Behind the condenser of a door-mounted outdoor air conditioner, the case needs a closure that lets the hot air out only through a foam duct. The case is 446 mm wide, and the opening's surround is 504 mm high. Take mid-width and the surround's lower edge as datum, seen from the cabinet.

M4 threads sit in the case's lips at x ±215.5, heights 23, 249 and 475, and at x 0, heights 7.5 and 496.5. They belong to four separate folded sheets. The foam duct is a soft frame, 376 x 294 mm outside, centred at x 17, height 315. It passes through this part and must stay put while the hood is off for washing the coil.

The hood's inner face is 4 mm behind the lips; screw heads and their washers take 2.2 mm of that. The part carries only its own weight, sees rain and -40 to 55 °C, and must be earthed through its screws. Every gram hangs on the door's hinges. Yearly need: 2,000.

With almost no load and only 4 mm of depth, a flat plate is enough. Screw heads and washers leave 1.8 mm, so 1 mm sheet fits with 0.8 mm to spare.

I chose aluminium 5052-H32 for its mass. The frame has 446 x 504 - 374 x 292 = 115,600 mm², which is 0.31 kg; steel would weigh 0.91 kg. It is laser-cut without any bends and powder-coated, with the screw seats masked so that serrated washers can earth it.

The window is 374 x 292 mm, 1 mm smaller than the foam on every side. Its edge pinches the foam and holds it when the hood comes off. The window lies 17 mm off centre, as the duct does, which still leaves 19 mm of plate on the narrow side.

The eight screw holes are 5 mm for M4, because the threads lie in four folded sheets whose bends add up their errors.

The model, in build123d:

```python
"""Back panel, placed as in the whole unit.

x = 0 is mid-width, z = 262 the surround's lower edge, y = 164.5 the face that lies on the lips; +y points outdoors.
"""

import math
from build123d import *

T = 1  # panels; every inside bend radius is one thickness
T_HEAVY = 1.5  # base, flange angles, fan brackets
TAB = 19  # riveted or bolted flange, over the outside
TAB_HOLE = 11  # its holes, from the outside of the bend
M4_WIDE = 5  # clearance where the holes lie across bends
CASE_W, CASE_H = 446, 746
FLANGE = 20  # both legs of the mounting angles
SIDE = CASE_W / 2
BOTTOM = FLANGE
TOP = BOTTOM + CASE_H
MID = (BOTTOM + TOP) / 2
BACK = 164.5
LIP = 15
LIP_X = SIDE - LIP / 2
ANGLE_SCREW_Y = 25
ANGLE_SCREWS_Z = (-345, -115, 115, 345)
ANGLE_SCREWS_X = (-165, -55, 55, 165)
COVER_SCREWS_Z = [167.5 + 190 * k for k in range(4)]
COVER_SCREWS_X, COVER_SCREW_LOW = (-197.5, 0, 197.5), 34.5
WALL_Y = 90  # the partition's cabinet-side face
BULKHEAD_TOP = 262
BACK_SCREWS_Z = (285, 511, 737)
INNER_FAN_AT = (-86.5, 644.5)
RING_CIRCLE = 158
TUBE_PITCH = 21
COIL_X, COIL_L = -153, 340
COIL_MID = COIL_X + COIL_L / 2
CONDENSER_Z = 430
CONDENSER_TUBES = 14
CONDENSER_H = CONDENSER_TUBES * TUBE_PITCH
EVAPORATOR_SCREWS_Z = (445, 461)
EXHAUST_GRIP = 1
BOX_X, BOX_W = 129.5, 121  # its side walls are the cheeks of the terminal recess
BOX_LEFT, BOX_RIGHT = BOX_X - BOX_W / 2, BOX_X + BOX_W / 2
BOX_SCREWS = [(49, 677), (49, 551), (201, 570)]
RECESS_DEPTH = 14
RECESS_SCREWS_Z = (551, 575)
LEFT, RIGHT, FORE, AFT, DOWN, UP = (-1, 0, 0), (1, 0, 0), (0, -1, 0), (0, 1, 0), (0, 0, -1), (0, 0, 1)


def at(x, y, z, way=UP):
    """A place whose own z points that way."""
    return Location(Plane((x, y, z), x_dir=AFT if way[0] else RIGHT, z_dir=way))


def corners(centre, wide, high):
    return [(centre[0] + i * wide / 2, centre[1] + k * high / 2) for i in (-1, 1) for k in (-1, 1)]


def on_circle(centre, d):
    """Four holes on a bolt circle, at 45 degrees."""
    return corners(centre, d / math.sqrt(2), d / math.sqrt(2))


SCREWS = {
    "cover left": [at(-LIP_X, 0, z, FORE) for z in COVER_SCREWS_Z],
    "cover right": [at(LIP_X, 0, z, FORE) for z in COVER_SCREWS_Z],
    "cover top": [at(0, 0, TOP - LIP / 2, FORE)],
    "cover base": [at(x, 0, COVER_SCREW_LOW, FORE) for x in COVER_SCREWS_X],
    "cover box": [at(x, 0, z, FORE) for x, z in BOX_SCREWS],
    "cover ring": [at(x, 0, z, FORE) for x, z in on_circle(INNER_FAN_AT, RING_CIRCLE)],
    "angle left": [at(-SIDE - T_HEAVY, ANGLE_SCREW_Y, MID + z, LEFT) for z in ANGLE_SCREWS_Z],
    "angle right": [at(SIDE + T_HEAVY, ANGLE_SCREW_Y, MID + z, RIGHT) for z in ANGLE_SCREWS_Z],
    "angle top": [at(x, ANGLE_SCREW_Y, TOP + T_HEAVY) for x in ANGLE_SCREWS_X],
    "angle base": [at(x, ANGLE_SCREW_Y, BOTTOM - T_HEAVY, DOWN) for x in ANGLE_SCREWS_X],
    "back left": [at(-LIP_X, BACK + T, z, AFT) for z in BACK_SCREWS_Z],
    "back right": [at(LIP_X, BACK + T, z, AFT) for z in BACK_SCREWS_Z],
    "back top": [at(0, BACK + T, TOP - LIP / 2, AFT)],
    "back bulkhead": [at(0, BACK + T, BULKHEAD_TOP + LIP / 2, AFT)],
    "evaporator": [at(x, WALL_Y - T, z, FORE) for x in (COIL_X - T + TAB_HOLE, COIL_X + COIL_L + T - TAB_HOLE) for z in EVAPORATOR_SCREWS_Z],
    "recess": [at(x, RECESS_DEPTH + TAB_HOLE, z, way) for x, way in ((BOX_LEFT - T, LEFT), (BOX_RIGHT + T, RIGHT)) for z in RECESS_SCREWS_Z],
}


def screws(word):
    return [place for key, places in SCREWS.items() if word in key.split() for place in places]


def pierce(places, d, reach=5):
    with Locations(*places):
        Cylinder(d / 2, 2 * reach, mode=Mode.SUBTRACT)


EXHAUST_FRAME = (COIL_L + 2 * (TAB - T), CONDENSER_H)

with BuildPart() as panel:
    with BuildSketch(Plane.XZ.offset(-BACK - T)):
        with Locations((0, (BULKHEAD_TOP + TOP) / 2)):
            RectangleRounded(CASE_W, TOP - BULKHEAD_TOP, 2)
        with Locations((COIL_MID, CONDENSER_Z + CONDENSER_H / 2)):
            RectangleRounded(*[size - 2 * EXHAUST_GRIP for size in EXHAUST_FRAME], 2, mode=Mode.SUBTRACT)
    extrude(amount=T)
    pierce(screws("back"), M4_WIDE)

result = panel.part
```
